On the back of a robot's pelvis sits a circuit board with the legs' fuses, among swinging cables and curious hands. It needs a cover that comes off for changing a fuse.

All sizes count from the board's centre on the pelvis plate, with y up and z away from the plate.
- Board: 84 × 44 mm, on 5 mm spacers.
- Its cables bow out to z = 40 and all leave upward.
- The plate has two M3 threads at x = ±49, y = 16.
- Indoors, no load beyond a knock. 100 a year.

At 100 a year a box like this is printed in PA12 powder, with no tool to pay for.

The walls and roof are 2 mm thick. The room inside is 87 mm wide, which leaves 1.5 mm beside the board at each end, and 42 mm deep, so the bowed cables fit under the roof. The whole top side is open. Cables pass out there without grommets, and the cover can be pulled straight off while they stay plugged.

Two ears, 3 mm thick, carry it on the plate's threads. They stand outside the side walls, so the screws can be reached from behind without a well, and an M3 cap head clears the wall by 0.75 mm. The roof's outer edges are rounded to 2.5 mm, as people will brush against them.

The model, in build123d:

```python
"""Tail cover."""

import math
from build123d import *

CLEARANCE = {2: 2.4, 2.5: 2.9, 3: 3.4, 4: 4.5, 5: 5.5, 6: 6.6}
UP = (Align.CENTER, Align.CENTER, Align.MIN)
PELVIS_Y = 80
PELVIS_T = 10
HUB_BOARD = (84, 44)
HUB_Z = -90


def contour(*corners):
    """A face in the XY plane through (x, y) or (x, y, corner radius)."""
    edges, ends = [], []
    for before, here, after in zip(corners[-1:] + corners[:-1], corners, corners[1:] + corners[:1]):
        p = Vector(here[:2])
        if len(here) == 2:
            ends.append((p, p))
            continue
        u, v = ((Vector(q[:2]) - p).normalized() for q in (before, after))
        half = math.acos(u.dot(v)) / 2
        a, b = (p + way * here[2] / math.tan(half) for way in (u, v))
        edges.append(Edge.make_three_point_arc(a, p + (u + v).normalized() * here[2] * (1 / math.sin(half) - 1), b))
        ends.append((a, b))
    edges += [Edge.make_line(a[1], b[0]) for a, b in zip(ends, ends[1:] + ends[:1]) if (a[1] - b[0]).length > 1e-6]
    face = Face(Wire(edges))
    return face if face.normal_at().Z > 0 else -face


def panel(u0, u1, v0, v1, r=None):
    """A rectangle, with round corners if r is given."""
    return contour(*[(u, v, r) if r else (u, v) for u, v in ((u0, v0), (u1, v0), (u1, v1), (u0, v1))])


def prism(along, face, start, end, mode=Mode.ADD):
    """Extrudes a face drawn as (y, z) along "x", as (x, z) along "y" or as (x, y) along "z"."""
    plane, unit = {"x": (Plane.YZ, Vector(1, 0, 0)), "y": (Plane.XZ, Vector(0, 1, 0)), "z": (Plane.XY, Vector(0, 0, 1))}[along]
    extrude(Pos(unit * start) * (plane * face), end - start, dir=unit, mode=mode)


def pocket(along, face, start, end):
    prism(along, face, start, end, Mode.SUBTRACT)


def axis_at(origin, way, x=None):
    """A place whose z runs along the given way."""
    return Location(Plane(origin, x_dir=x or ((0, 1, 0) if abs(Vector(way).X) > 0.01 else (1, 0, 0)), z_dir=way))


def drill(places, d, depth, mode=Mode.SUBTRACT):
    with Locations(*places):
        Cylinder(d / 2, depth, align=UP, mode=mode)


X = Vector(1, 0, 0)
Y = Vector(0, 1, 0)
POST_FLOOR = 3
HUB_AT = axis_at((0, PELVIS_Y + PELVIS_T, HUB_Z), Y, -X)
TAIL_EAR = (49, 16)
TAIL_SCREWS = [HUB_AT * Pos(side * TAIL_EAR[0], TAIL_EAR[1], 0) for side in (1, -1)]

x, y = (size / 2 + 1.5 for size in HUB_BOARD)
with BuildPart() as cover:
    prism("z", panel(-x - 2, x + 2, -y - 2, y + 0.5, 3), 0, 44)
    fillet(cover.faces().sort_by(Axis.Z)[-1].edges(), 2.5)
    prism("z", panel(-TAIL_EAR[0] - 4, TAIL_EAR[0] + 4, TAIL_EAR[1] - 5, TAIL_EAR[1] + 5, 4), 0, POST_FLOOR)
    pocket("z", panel(-x, x, -y, y + 8, 1), 0, 42)
    drill([HUB_AT.inverse() * p for p in TAIL_SCREWS], CLEARANCE[3], POST_FLOOR)

result = cover.part
```
